- Job: upper housing of a rail-mounted surge protector; seats three plug-in cartridges, guides three screw clamps, keeps fingers out.
- Datum: centre of underside; y lengthwise, z up; mm. Width 54 at most; panel cover at z 49.5. Rail 35 wide, face z 5.5.
- Chassis: tray 50.8 × 86.8 to z 19; barbs 1 proud at (±25.4, ±33.2), z 5.4, and (0, ±43.4), z 8.7; flank panels 35.1 wide to z 14; end skirts out to y ±45, z 5, the −y one with a tab to z 6.4 at x 11.5 to 25.4.
- Rail latch: its lug, 4 wide at z 5.3 to 6, is stopped by the inside of the −y end wall at y −43.7.
- Cartridges at x 0, ±18, seat z 20.4: 17.8 × 43.6; flank wings to y ±25; catches at y ±22.8, z 44.3; shrouds 8.2 × 3.2 at y ±19.2, 3 deep; key 2.4 × 4 at (2.2, 7) from centre.
- Clamps at (±18, 34.7), (0, −34.7): cage 11.7 × 8; head diameter 9.5, top to z 43.75; wire 7.9 at z 20.5; fork 12 × 2 on z 39.35; 3.5 N·m.
- Strips, star bar: hold down at z 8.5.
- 2000 V DC between plus and minus; 100,000 yearly; −40 to +70 °C; V-0.

Two towers with a bay between them follow from clamps at both ends and cartridges in the middle. I mould the shell in PA6 V0. The core forms the inside, and four slides form the walls with their entries, windows and catch grooves.

Each clamp rises in a shaft 12.6 mm wide at its foot, which stops the cage from turning. The cage turns through its play until two opposite corners meet the walls, about 7 mm apart lengthwise. At 3.5 N·m they press with about 3.5 / 0.007 = 500 N each, so this needs a test. Above it a 7.7 mm well passes the driver but not the 9.5 mm head. A collar round the well keeps the screw captive.

The 1.4 mm deck has chamfered holes with 0.25 mm of slip round shrouds and keys. Hoods hang from it to 0.1 mm above the strips and star bar. They hold these down and screen the contacts.

The catches engage the tower walls by 0.6 mm. V-grooves across the tower tops lengthen the surface path between poles. Six windows snap over the chassis barbs.

The model, in FreeCAD:

```python
"""Shell."""

import FreeCAD as App
import Part
from FreeCAD import Vector
from math import radians, tan

DRAFT, PLAY, SLIP, WALL = 0.5, 0.1, 0.25, 1.4  # play of guided faces, slip of pieces that go over each other
PITCH = 18
POLES = (-PITCH, 0, PITCH)
TERMINALS = ((-PITCH, 0), (0, 180), (PITCH, 0))  # plus, earth, minus: pole and turn
SIDE, END = 1.5 * PITCH, 45
TOWER_Z, EAVE_Z, RIDGE_Y, ROOF = 48.6, 45, 38.7, 2.3
BAY_Y, BAY_Z, BAY_WALL, BLEND_R, CORNER_R = 22, 20.4, 2.1, 1.5, 0.4
DECK_Z = BAY_Z - WALL
GROOVE_W, GROOVE_Z, GUIDE_W = 2.2, 46.4, 2.6
SHAFT_X = (PITCH - GUIDE_W) / 2 - WALL  # walls that take the screws' torque from the cages
HOOD_X, HOOD_T, LEAD_IN = 4.4, 1.2, 0.6  # walls round the clips, and the chamfer of the deck's holes
SCREW_Y, WELL_D, RELIEF_D, RELIEF_W, RELIEF, RELIEF_BEVEL = 34.7, 7.7, 10.6, 7.4, 0.8, 0.5
ENTRY, FORK_SLOT, FUNNEL = (11, 12, 21.8), (14.7, 5, 39.8), 25  # width, height, middle; lead-in angle
SKIRT_Z, PANEL_Z = 5, 14.2
SKIRT_NOTCH = [(11.5, SKIRT_Z), (25.4, SKIRT_Z), (24.2, 6.4), (12.7, 6.4)]
SNAP_Y = 33.2
SIDE_SNAP = (5.2, 5.2, 8.2)
END_SNAP = (4, 8.5, 10.9)
RAIL_Y = 17.75
RAIL_Z = 5.5
FOOT = [(-END, 3.6), (-42.8, 0), (-19.6, 0), (-RAIL_Y, 4), (-RAIL_Y, RAIL_Z),
        (RAIL_Y, RAIL_Z), (RAIL_Y + PLAY, 0), (44, 1.6), (END, 3)]
TRAY_X = 25.4
TRAY_Y = 43.4
TRAY_GAP = 0.35
FLOOR_Z = 7
CELL_Y = 11.3
SCREW_HEAD = (9.5, 2.3)
STRIP_T = 1.5
HOLD_Y = 22.7
CAGE_T = 1.5
CAGE_GAP = 0.3
MOUTH_H = 8.2
MOUTH_Z = 16.4
TOOTH_H = 0.3
FORK_GAP = 2.1
JAW_Z = MOUTH_Z + MOUTH_H + STRIP_T
CAGE_Z = MOUTH_Z - TOOTH_H - CAGE_T
CAGE_H = JAW_Z + SLIP + 2 * CAGE_T - CAGE_Z
TAG_Z = CAGE_Z + CAGE_H + MOUTH_H + CAGE_GAP + STRIP_T
WELL_Z = TAG_Z + FORK_GAP + SCREW_HEAD[1]  # the head lies 5.4 down its well, and 4 when backed right out; a finger enters 2.9
BLADE_T = 1
BLADE_W = 6
BLADE_Y = 19.2
WING_Y = (23, 25)
TONGUE_Z = (42.6, 58)
CATCH_Y = 22.8
CATCH_Z = 44.3
SHROUD_T = 1.1
SHROUD = BLADE_W + 2 * SHROUD_T, BLADE_T + 2 * SHROUD_T
KEY = (2.4, 4)
KEY_AT = (2.2, 7)


def both(half):
    return -half, half


def mirrored(half):
    return half + [(-u, v) for u, v in half[::-1]]


def turned(x, turn):
    return App.Placement(Vector(x, 0, 0), App.Rotation(Vector(0, 0, 1), turn))


BAYS = [turned(x, 0) for x in POLES]
CELLS = [turned(x, turn) for x, turn in TERMINALS]
STAR_CELLS = [turned(x, turn + 180) for x, turn in TERMINALS]
ENDS = [turned(0, 0), turned(0, 180)]


def placed(shape, places):
    """A copy of a shape at each place."""
    return [shape.transformed(place.toMatrix()) for place in places]


def block(x, y, z):
    """A box between two sizes on each axis."""
    return Part.makeBox(x[1] - x[0], y[1] - y[0], z[1] - z[0], Vector(x[0], y[0], z[0]))


def prism_x(points, span):
    """An outline in y and z, extruded between two sizes on x."""
    wire = Part.makePolygon([Vector(span[0], y, z) for y, z in points + points[:1]])
    return Part.Face(wire).extrude(Vector(span[1] - span[0], 0, 0))


def prism_y(points, span):
    """An outline in x and z, extruded between two sizes on y."""
    wire = Part.makePolygon([Vector(x, span[0], z) for x, z in points + points[:1]])
    return Part.Face(wire).extrude(Vector(0, span[1] - span[0], 0))


def drafted(x, y, z, depth, taper=DRAFT):
    """A rectangle, extruded from height z so that it narrows; a negative depth goes down."""
    height = abs(depth)
    inset = height * tan(radians(taper))
    if depth > 0:
        y = (-y[1], -y[0])
    # The wedge narrows along its y axis, which is then turned up or down
    wedge = Part.makeWedge(x[0], 0, y[0], y[0] + inset, x[0] + inset,
                           x[1], height, y[1], y[1] - inset, x[1] - inset)
    wedge.rotate(Vector(0, 0, 0), Vector(1, 0, 0), 90 if depth > 0 else -90)
    return wedge.translated(Vector(0, 0, z))


def roof_line(drop):
    """The towers' outline, lowered by drop."""
    return [(BAY_Y, TOWER_Z - drop), (RIDGE_Y, TOWER_Z - drop), (END, EAVE_Z - drop)]


def shell_room():
    """The inside of the shell."""
    keel = prism_y([(0, GROOVE_Z - 2 * WALL), *mirrored([(GROOVE_W / 2 + WALL, TOWER_Z)])], both(END))
    height = TOWER_Z - DECK_Z
    shaft = drafted(both(SHAFT_X), (BAY_Y + BAY_WALL, TRAY_Y), DECK_Z, height)
    shafts = placed(shaft, CELLS + STAR_CELLS)  # a shaft at each pole
    core_y = WING_Y[1] + WALL
    cores = [  # cored wider where it holds no terminal
        drafted((-TRAY_X, -PITCH / 2), (-TRAY_Y, -core_y), DECK_Z, height),
        drafted(both(PITCH / 2), (core_y, TRAY_Y), DECK_Z, height),
        drafted((PITCH / 2, TRAY_X), (-TRAY_Y, -core_y), DECK_Z, height),
    ]
    room = shafts[0].multiFuse(shafts[1:] + cores).removeSplitter()
    room = room.common(prism_x(mirrored([*roof_line(ROOF), (END, 0)]), both(SIDE)))
    room = room.cut([keel.translated(Vector(x, 0, 0)) for x in both(PITCH / 2)])
    tray = drafted(both(TRAY_X + TRAY_GAP), both(TRAY_Y + TRAY_GAP), 0, DECK_Z)
    skirt = drafted(both(TRAY_X + TRAY_GAP), both(END + SLIP), 0, SKIRT_Z)  # the ends stop short of the sides
    room = room.multiFuse([tray, skirt]).removeSplitter()
    collar = Part.makeCone(WELL_D / 2 + WALL - PLAY, WELL_D / 2 + WALL, TOWER_Z - WELL_Z,
                           Vector(0, SCREW_Y, WELL_Z))
    room = room.cut(placed(collar, CELLS))  # collars keep the screws captive
    # Hoods hold the strips and the star bar down, and screen the clips from the chassis' seams
    depth = FLOOR_Z + STRIP_T + PLAY - DECK_Z
    hood = drafted(both(HOOD_X + HOOD_T), (CELL_Y + TRAY_GAP, HOLD_Y + HOOD_T), DECK_Z, depth)
    hood = hood.cut(drafted(both(HOOD_X), (CELL_Y + TRAY_GAP + HOOD_T, HOLD_Y), DECK_Z, depth, -DRAFT))
    return room.cut(placed(hood, CELLS + STAR_CELLS)).removeSplitter()


def terminal_openings():
    """Screw well with its relief, wire entry, and slot for a fork busbar 12 wide."""
    section = mirrored([(RELIEF_W / 2 - RELIEF_BEVEL, TOWER_Z - RELIEF), (RELIEF_W / 2, TOWER_Z)])
    relief = prism_y(section, (SCREW_Y, RIDGE_Y))
    ridge = Part.makePolygon([Vector(x, RIDGE_Y, z) for x, z in section + section[:1]])
    slope = Part.Face(ridge).extrude(Vector(0, END - RIDGE_Y, EAVE_Z - TOWER_Z))
    dish = Part.makeCone(RELIEF_D / 2 - RELIEF_BEVEL, RELIEF_D / 2, RELIEF,
                         Vector(0, SCREW_Y, TOWER_Z - RELIEF))
    depth = TOWER_Z - WELL_Z
    well = Part.makeCone(WELL_D / 2 - depth * tan(radians(2 * DRAFT)), WELL_D / 2, depth,
                         Vector(0, SCREW_Y, WELL_Z))
    mouths = []
    for width, height, z in (ENTRY, FORK_SLOT):
        mouth = drafted(both(width / 2), (z - height / 2, z + height / 2), -END, 2, FUNNEL)
        mouths.append(mouth.rotated(Vector(0, 0, 0), Vector(1, 0, 0), 90))
    return relief.multiFuse([slope, dish, well] + mouths).removeSplitter()


def catch_grooves():
    """Grooves along both towers, from one side to the middle."""
    near, far = BLADE_Y, CATCH_Y + 0.4
    height = (TONGUE_Z[0] - 0.7, CATCH_Z + 0.5)
    grooves = [drafted(y, height, SIDE, -SIDE) for y in ((near, far), (-far, -near))]
    # x, y, z become y, z, x
    return Part.makeCompound([g.rotated(Vector(0, 0, 0), Vector(1, 1, 1), 120) for g in grooves])


def deck_hole(size):
    """A hole with a lead-in for a cartridge's shroud or key."""
    x, y = (side / 2 + SLIP for side in size)
    hole = block(both(x), both(y), (DECK_Z, BAY_Z))
    mouth = drafted(both(x + LEAD_IN), both(y + LEAD_IN), BAY_Z, -LEAD_IN, 45)
    return hole.fuse(mouth).removeSplitter()


lean = (TOWER_Z - BAY_Z) * tan(radians(DRAFT))
tower = [(END, EAVE_Z), (RIDGE_Y, TOWER_Z), (BAY_Y + lean, TOWER_Z), (BAY_Y, BAY_Z)]
groove = prism_y([(0, GROOVE_Z), (GROOVE_W / 2, TOWER_Z), (-GROOVE_W / 2, TOWER_Z)], both(END))
guide = prism_x(mirrored([(WING_Y[0] + SLIP, BAY_Z), (WING_Y[1] + SLIP, TOWER_Z)]), both(GUIDE_W))
guide = guide.common(prism_y(mirrored([(GUIDE_W / 2, BAY_Z), (GUIDE_W / 2 + lean, TOWER_Z)]), both(END)))
openings, catches, socket, key_hole = terminal_openings(), catch_grooves(), deck_hole(SHROUD), deck_hole(KEY)

part = prism_x(FOOT + mirrored(tower), both(SIDE))
blends = [e for e in part.Edges
          if abs(e.CenterOfMass.x) < 0.1 and abs(e.CenterOfMass.y) < BAY_Y + 1 and e.CenterOfMass.z > TOWER_Z - 0.1]
part = part.makeFillet(BLEND_R, blends)
corners = [e for e in part.Edges
           if abs(e.CenterOfMass.x) > SIDE - 0.1 and abs(e.CenterOfMass.y) > END - 0.1]
part = part.makeFillet(CORNER_R, corners)
part = part.cut(shell_room())

# openings for the ribbed panels
depth = SIDE - TRAY_X
for x in both(SIDE):
    panel = block((x - depth, x + depth), both(RAIL_Y), (0, PANEL_Z))
    panel = panel.makeFillet(BLEND_R, [e for e in panel.Edges if e.BoundBox.XLength > depth])
    part = part.cut(panel)

# creepage grooves, and slots that guide the sleeves' wings
for x in (-1.5 * PITCH, -0.5 * PITCH, 0.5 * PITCH, 1.5 * PITCH):
    part = part.cut(groove.translated(Vector(x, 0, 0)))
    part = part.cut(guide.translated(Vector(x, 0, 0)))
for opening in placed(openings, CELLS):
    part = part.cut(opening)

# Skirt notch and snap windows
part = part.cut(prism_y(SKIRT_NOTCH, (-END, -TRAY_Y)))
part = part.cut(placed(block(both(END_SNAP[0] / 2), (TRAY_Y, END), END_SNAP[1:]), ENDS))
window = block(both(SIDE), both(SIDE_SNAP[0] / 2), SIDE_SNAP[1:])
part = part.cut([window.translated(Vector(0, y, 0)) for y in both(SNAP_Y)])

# Sockets, grooves for the sleeves' catches and key holes
part = part.cut(placed(socket.translated(Vector(0, BLADE_Y, 0)), CELLS + STAR_CELLS))
for grooves in placed(catches, ENDS):
    part = part.cut(grooves)
part = part.cut(placed(key_hole.translated(Vector(*KEY_AT, 0)), BAYS))

result = part.removeSplitter()
Part.show(result)
```
